A three-jaw gripper lifts an aluminium housing by its bore, from inside. Each jaw needs a finger that presses outward and still holds the housing if the air fails.

Datum: the gripper's axis, and the outer face of the jaws.

- Each jaw's face is 16 mm wide and, when gripping, reaches from 22 to 44 mm from the axis. It has an M8 thread at 33 mm.
- The housing's bore is 88 mm. It passes through a collar that lies from 4 to 22 mm beyond the jaws' face. Past the collar the housing is open inside.
- To let go, each jaw moves 6 mm inward.
- Each jaw pushes with 600 N. The housing weighs 2.8 kg and is also carried on its side.
- The bore is a finished surface and mustn't be scored.
- Swarf and coolant. Three in each gripper, 9,000 a year.

A round pin suits a round bore: it needs no alignment when it is screwed on, and has no edge to score the bore. With its centre on the jaw's thread at 33 mm, a 22 mm pin just reaches the 44 mm radius.

The shank is 22 mm long and ends where the collar does. Beyond it a toe 8 mm long and 28 mm across forms a lip 3 mm wide, of which the outer 1 mm is a chamfer and 2 mm are flat. If the air fails, the collar rests on that flat, as long as the jaws drift in by less than some 0.7 mm: the loose housing can slide against two of the pins, and the gap at the third is then three times the drift. Once the jaws have moved in by 6 mm, the toe reaches 33 + 14 − 6 = 41 mm and passes the bore with 3 mm to spare.

The lip alone doesn't hold the housing without air. The gripper's double-acting cylinder has no spring, so the jaws are free to move in by the whole 6 mm, and when the housing is carried on its side, its weight of 27 N pushes them in. No shape of the finger cures that, as the same 6 mm lets the housing go. So the finger stays plain, and the designer of the hand's air lines is asked for a pilot-operated check valve for the 6 mm hose, screwed into the gripper's grip port, with a tee in the release hose to feed its pilot. If the air fails, the valve shuts and traps the air that holds the jaws out: each still pushes with about 600 N, against the 27 N. Pressure in the release hose opens it again. The gripper mustn't lift anything without this valve. Trapped air leaks away slowly, so after a failure the robot must set the housing down at once.

The push of 600 N bends the pin by only some 8 MPa, so wear decides the material: 42CrMo4, blackened. It is turned from bar in one piece, with 1 mm chamfers that lead it into the bore. An M8 screw goes through the middle, its head sunk 2 mm below the end.

CAD program (FreeCAD, mm):

```python
"""Finger. A pin that grips the work's bore from inside; its lip reaches under the collar.

z = 0 is the jaw's outer face, and z points to the toe. The origin is on the pin's own axis, 33 mm from the gripper's.
"""

import FreeCAD as App
import Part
from FreeCAD import Vector

d, long, lip, toe = 22, 30, 3, 8

CLEARANCE = {3: 3.4, 4: 4.5, 5: 5.5, 6: 6.6, 8: 9, 10: 11, 12: 13.5, 16: 17.5, 20: 24}
HEAD = {3: 5.5, 4: 7, 5: 8.5, 6: 10, 8: 13, 10: 16, 12: 18, 16: 24, 20: 30}

size, grip = 8, 20
edge = 1

hole = CLEARANCE[size] / 2
bore = (HEAD[size] + 2) / 2
pin = d / 2
rim = pin + lip

# square outer corners are chamfered
profile = [
    (hole, 0),
    (hole, grip),
    (bore, grip),
    (bore, long - edge),
    (bore + edge, long),
    (rim - edge, long),
    (rim, long - edge),
    (rim, long - toe + edge),
    (rim - edge, long - toe),
    (pin, long - toe),
    (pin, edge),
    (pin - edge, 0),
]
points = [Vector(x, 0, z) for x, z in profile]
face = Part.Face(Part.makePolygon(points + points[:1]))

result = face.revolve(Vector(0, 0, 0), Vector(0, 0, 1), 360)
Part.show(result)
```
